- Keeps a sealing plug in the side of a gear housing, at each corner of a sewer robot's running gear.
- Datum: the plug's axis, on the housing's flat outer face.
- The plug has a collar 25.5 mm across and 1.9 mm thick that lies on this face. Outside the collar it is 21.8 mm thick and stands out 15 mm.
- The face consists of two pieces, both black anodised aluminium. The lower one ends 24.7 mm above the datum; the upper one goes on to 36.7 mm and is 72 mm wide.
- M4 threads in the upper piece: 18 mm to each side, 30.7 mm up.
- A rail shaped like part of a ring begins 24.3 mm below the datum. The tyre is 44 mm away from the face.
- Stones and knocks; no steady load.
- 80 a year.

Only the upper piece offers threads, while the plug sits in the lower one. The plate bridges the joint: two M4 screws hold it at the top, and the plug pegs it below.

A recess of 26 mm, 2 mm deep, shuts the collar in against the housing with 0.1 mm of play, and the 22 mm bore lets the plug's body through. The plug can then neither fall out nor be pushed in.

The plate is 68 x 57 mm and 9 mm thick, with 4 mm corner radii. It ends 4 mm above the rail and level with the upper piece. The screws are countersunk, so that passing stones find no heads to strike. Two pockets, 2 mm deep, lie beside the plug.

Aluminium 6061 is the same metal as the housing, which avoids a corrosion couple in sewage. It is milled from flat stock, and anodised.

CAD program (build123d, mm):

```python
"""Lock plate. x points out of the housing and z up; the brief's datum lies at x = 68, y = 0, z = 71.25."""

from build123d import *

KIT_MODULE, PINION_TEETH, WHEEL_TEETH = 1.5, 19, 38
LEAD_IN = 0.4
KIT_IDLER_Z = KIT_MODULE * (PINION_TEETH + WHEEL_TEETH) / 2
STUB_RISE = KIT_IDLER_Z + KIT_MODULE * PINION_TEETH
DRUM_OUT = 64
KIT_COVER_T = 4
UPRIGHT_HALF = 36
COVER_TOP = 96
CAP_TOP = 108
LOCK_BOTTOM = 51
LOCK_T = 9
PLUG_D = 22
PLUG_COLLAR = 26
KIT_FACE = DRUM_OUT + KIT_COVER_T
METRIC = {2: (0.4, 2.4, 3.8, 1.5), 2.5: (0.45, 2.9, 4.5, 2), 3: (0.5, 3.4, 5.5, 2.5), 4: (0.7, 4.5, 7, 3), 5: (0.8, 5.5, 8.5, 4), 6: (1, 6.6, 10, 5), 8: (1.25, 9, 13, 6)}
LEFT = (1, 0, 0)
RIGHT = (-1, 0, 0)
BACK = (0, 1, 0)
SIDES = (1, -1)
CUT = Mode.SUBTRACT


def facing(origin, way, x=None):
    """A place whose z points along way."""
    return Plane(origin, x_dir=x or (BACK if abs(way[0]) > 0.9 else LEFT if not way[0] else Vector(way).cross(Vector(0.0, 0.0, 1.0))), z_dir=way).location


def at_x(x):
    return Plane.YZ.offset(x)


def span(a0, a1, b0, b1, r=0, mode=Mode.ADD):
    """A rectangle between its edges."""
    with Locations(((a0 + a1) / 2, (b0 + b1) / 2)):
        RectangleRounded(abs(a1 - a0), abs(b1 - b0), r, mode=mode) if r else Rectangle(abs(a1 - a0), abs(b1 - b0), mode=mode)


def section(*rows):
    """The half section of a turned piece. A row is (diameter, z), or (diameter, z, chamfer)."""
    corners, points = [Vector(r[0] / 2, 0, r[1]) for r in rows], []
    for k, (row, p) in enumerate(zip(rows, corners)):
        points += [p + (q - p).normalized() * row[2] for q in (corners[k - 1], corners[(k + 1) % len(rows)])] if len(row) > 2 else [p]
    return Face(Wire.make_polygon(points))


def bore(places, *rows):
    """Holes at places, whose z points out of the piece. The rows (diameter, z) run from the mouth to the bottom."""
    rows = [(0, rows[0][1]), *rows, *([(0, rows[-1][1])] if rows[-1][0] else [])]
    with Locations(*places):
        add(Solid.revolve(section(*rows), 360, Axis.Z), mode=CUT)


def seat(places, d, depth, *further, lead=LEAD_IN):
    """A bore with a lead-in; further: the (diameter, depth) of smaller bores behind it."""
    rows, last = [(d + 2 * lead, 0), (d, -lead), (d, -depth)], depth
    for size, deep in further:
        rows, last = rows + [(size, -last), (size, -deep)], deep
    bore(places, *rows)


def countersunk(places, m, grip):
    head, hole = 2.24 * m, METRIC[m][1]
    bore(places, (head, 0), (hole, (hole - head) / 2), (hole, -grip))


LOCK_SCREWS = [facing((KIT_FACE + LOCK_T, s * 18, 102), LEFT) for s in SIDES]

with BuildPart() as plate:
    with BuildSketch(at_x(KIT_FACE)):
        span(-UPRIGHT_HALF + 2, UPRIGHT_HALF - 2, LOCK_BOTTOM, CAP_TOP, 4)
    extrude(amount=LOCK_T)
    with BuildSketch(at_x(KIT_FACE + LOCK_T)):
        for s in SIDES:
            span(s * 15, s * 30, LOCK_BOTTOM + 5, COVER_TOP - 6, 3.5)
    extrude(amount=-2, mode=CUT)
    seat([facing((KIT_FACE, 0, STUB_RISE), RIGHT)], PLUG_COLLAR, 2, (PLUG_D, LOCK_T))
    countersunk(LOCK_SCREWS, 4, LOCK_T)

result = plate.part
```
